Each end of a toothed belt on a robot's floor track turns round a pulley that needs a housing; 160 housings are made a year. Take the pulley's axis and the belt's middle as zero. The pulley is 20 mm wide and 28 mm over its flanges. A ball bearing sits on each side of it, 26 mm outside and 8 mm wide, with a stop ring whose inner face is 5.8 mm from the pulley. The housing stands on an upright end plate 30 mm toward the track; the lower belt run passes through it, the upper one over it. The plate has M4 threads 9 mm either side and 23 mm below the axis, and 3.4 mm holes 12.9 mm either side and 2 mm above it. A stop stands 20 mm to one side. The belt pulls with 1,100 N toward the plate, at 300 rpm, in cardboard dust.

The belt presses the housing onto its plate, so the screws only locate it and the housing can be a simple fork, open toward the plate. It is milled from 6061 plate and anodised black.

Both bearing seats are bored in one pass, which lines them up. The side walls are 5.7 mm thick, so the bearings' stop rings lie on the outer faces and no shoulders are needed in the bores. Each wall carries 550 N on 26 x 5.7 mm, or 3.7 MPa. This makes the block 31.6 mm wide, 4 mm clear of the stop.

The pocket is 20.2 mm wide, 34 mm high and 45 mm deep, with 5 mm corner radii for the cutter. It leaves 3 mm above and below the flanges and 1 mm behind them, and a 3 mm back wall closes it. Sideways it leaves 0.2 mm, because a pocket just as wide as the pulley would give it no play to slide in. Each wall gives up 0.1 mm for this, so the outside keeps the width that the stop rings need, and the bearings stand 0.1 mm out of the walls to meet the pulley. Below the pocket, 11 mm of metal takes the two long M4 screws. Two M3 threads, 11 mm deep, enter the side walls from the plate and end before the bearing seats.

CAD program (CadQuery, mm):

```python
"""Small pulley block. The bearings' stop rings lie on its sides. At 550 N each, the bearings last 35000 hours at full speed."""

import cadquery as cq

CLEAR = {3: 3.4, 4: 4.5, 5: 5.5, 6: 6.6, 8: 9, 10: 11}
N7 = -0.01
BEARINGS = {"6805": (25, 37, 7, 28.8), "6804": (20, 32, 7, 23.8), "6802": (15, 24, 5, 17.9), "6000NR": (10, 26, 8, 17), "32004": (20, 42, 15, 30)}  # bore, outside, width, inner ring
HTD_5M_HUB_L = 20
AXLE_Y = 30
STOP_RING_Z = 5.8
PULLEY_PLAY = 0.2  # lets the pulley slide into the pocket; taken from the walls, since the stop rings set the outside
YOKE_W, YOKE_L, YOKE_LOW, YOKE_HIGH, YOKE_POCKET_H, YOKE_POCKET_DEPTH, YOKE_SCREW_AT = HTD_5M_HUB_L + 2 * STOP_RING_Z, 48, -28, 19, 34, 45, (9, -23)
SIDES = (-1, 1)


def bearing_seat(number):
    return BEARINGS[number][1] + N7


YOKE_REAR_SCREWS = [(2, i * (YOKE_W + HTD_5M_HUB_L) / 4) for i in SIDES]  # z, x
YOKE_SCREWS = [(i * YOKE_SCREW_AT[0], YOKE_SCREW_AT[1]) for i in SIDES]  # x, z

pocket = (
    cq.Workplane("XZ", origin=(0, AXLE_Y, 0))
    .rect(HTD_5M_HUB_L + PULLEY_PLAY, YOKE_POCKET_H)
    .extrude(YOKE_POCKET_DEPTH)
    .edges("|Y")
    .fillet(5)
)

result = (
    cq.Workplane("XY")
    .box(YOKE_W, YOKE_L, YOKE_HIGH - YOKE_LOW, centered=(True, False, False))
    .translate((0, AXLE_Y - YOKE_L, YOKE_LOW))
    .cut(pocket)
    # bearing seats
    .copyWorkplane(cq.Workplane("YZ", origin=(YOKE_W / 2, 0, 0)))
    .pushPoints([(0, 0)])
    .hole(bearing_seat("6000NR"), YOKE_W)
    # clearance holes for the yoke's M4 screws
    .copyWorkplane(cq.Workplane("XZ", origin=(0, AXLE_Y - YOKE_L, 0)))
    .pushPoints(YOKE_SCREWS)
    .hole(CLEAR[4], YOKE_L)
    # M3 tapped holes in the rear
    .copyWorkplane(cq.Workplane("ZX", origin=(0, AXLE_Y, 0)))
    .pushPoints(YOKE_REAR_SCREWS)
    .hole(3, 11)
)
```
